Between a worm reducer and the plates of a robot carriage, this part holds the bearing next to a drive pinion. Measured from the reducer's mounting face, which has a 110 mm pilot 3 mm high and four M10 threads on a 130 mm circle, a 20 mm plate with a 105 mm bore starts at 55 mm and the 24 mm carriage plate with a 110 mm wide opening follows at 75 mm; the bearing, 90 mm across and 30.2 mm wide, lies from 58.3 to 88.5 mm, and a 60 mm shaft collar passes behind it. Screws from the 20 mm plate reach through to the reducer. The bearing brings up to 11 kN sideways and 2.4 kN endways; 24 are made a year.

Bearing and reducer share one shaft, so the seat and the pilot recess must be in line. Turning makes both round, with the second side clocked true to the first, and at 24 a year C45 bar is simpler than a casting with its pattern. It is turned from both sides and then drilled.

The bearing sits in a nose that goes through both plates, which brings it close to the pinion. The nose is 104.8 mm across: 0.2 mm free in the inner plate, with room to shift in the carriage's opening. Its wall round the bearing is 7.4 mm.

Endways the bearing stands against a shoulder, where the bore narrows to 78 mm, still clear of the collar. A circlip in a groove holds the other side. The groove leaves 0.3 mm between circlip and bearing for a shim ring, which is picked to take up the end float.

The body is 160 mm across, which leaves 9.5 mm outside the four 11 mm screw holes. It is clamped between plate and reducer by the same screws.

The part in CadQuery (millimetres):

```python
"""Y housing. Z runs from the pinion's outer end toward the reducer, whose mounting face is at z = 146.5; the brief's distances count back from there."""

import math
import cadquery as cq


def grid(pitch_x, pitch_y, count_x=2, count_y=2, centre=(0, 0)):
    return [(centre[0] + (i - (count_x - 1) / 2) * pitch_x, centre[1] + (j - (count_y - 1) / 2) * pitch_y) for i in range(count_x) for j in range(count_y)]


def corners(circle):
    """Four places on a bolt circle, at 45 degrees."""
    return grid(circle / math.sqrt(2), circle / math.sqrt(2))


CLEAR = {5: 5.5, 6: 6.6, 8: 9, 10: 11, 12: 13.5, 16: 17.5, 20: 22, 24: 26}
LEAD_IN = 1
SPAN_X = 7000
COLUMN_U = SPAN_X / 2
BEAM_TUBE_W = 300
BEAM_IN = COLUMN_U - BEAM_TUBE_W / 2
BLOCK_H = 48
PAD_SEAT = 15
RACK_W = 29
PINION_FACE = 28
PINION_LENGTH = 58
CARRIAGE_T = 24
CARRIAGE_OUT = BEAM_IN - PAD_SEAT - BLOCK_H
CARRIAGE_IN = CARRIAGE_OUT - CARRIAGE_T
Y_RACK_U = BEAM_IN - PAD_SEAT - RACK_W / 2
REDUCER_PILOT, REDUCER_CIRCLE = 110, 130
PILOT_HIGH = 3
DRIVE_FACE, DRIVE_REACH, DRIVE_HOUSING = Y_RACK_U + PINION_FACE / 2 - CARRIAGE_IN, 75, 160
BEARING_D = 90
BEARING_W = 30.2
BEARING_SEAT = BEARING_D - 0.02
CIRCLIP_GROOVE, CIRCLIP_T, CIRCLIP_SLOT = 93.5, 3, 3.15  # DIN 472 90 x 3
SHIM_RING_T = 0.3
CIRCLIP_FLANK = PINION_LENGTH - SHIM_RING_T - CIRCLIP_T
NOSE_D, NOSE_START, HOUSING_BORE, NOSE_PLAY = 105, 47, 78, 0.2
REDUCER_PLATE_T = 20


def turned(profile):
    """Half a section, as (radius, z), revolved about Z."""
    return cq.Workplane("XZ").polyline(profile).close().revolve(360, (0, 0), (0, 1))


nose, body, seat, pilot, c = (NOSE_D - NOSE_PLAY) / 2, DRIVE_HOUSING / 2, BEARING_SEAT / 2, REDUCER_PILOT / 2, LEAD_IN
shoulder, end, floor = DRIVE_FACE + REDUCER_PLATE_T, DRIVE_FACE + DRIVE_REACH, PINION_LENGTH + BEARING_W

outside = turned([(0, NOSE_START), (nose - c, NOSE_START), (nose, NOSE_START + c), (nose, shoulder), (body - c, shoulder), (body, shoulder + c), (body, end - c), (body - c, end), (0, end)])
bore = turned([(0, NOSE_START), (seat + c, NOSE_START), (seat, NOSE_START + c), (seat, floor), (HOUSING_BORE / 2, floor), (HOUSING_BORE / 2, end - PILOT_HIGH - 1),
               (pilot, end - PILOT_HIGH - 1), (pilot, end - c), (pilot + c, end), (0, end)])
groove = cq.Workplane("XY", origin=(0, 0, CIRCLIP_FLANK)).circle(CIRCLIP_GROOVE / 2).extrude(CIRCLIP_SLOT)

result = (
    outside.cut(bore)
    .cut(groove)
    .faces(">Z")
    .workplane(origin=(0, 0, end))
    .pushPoints(corners(REDUCER_CIRCLE))
    .hole(CLEAR[10])
)
```
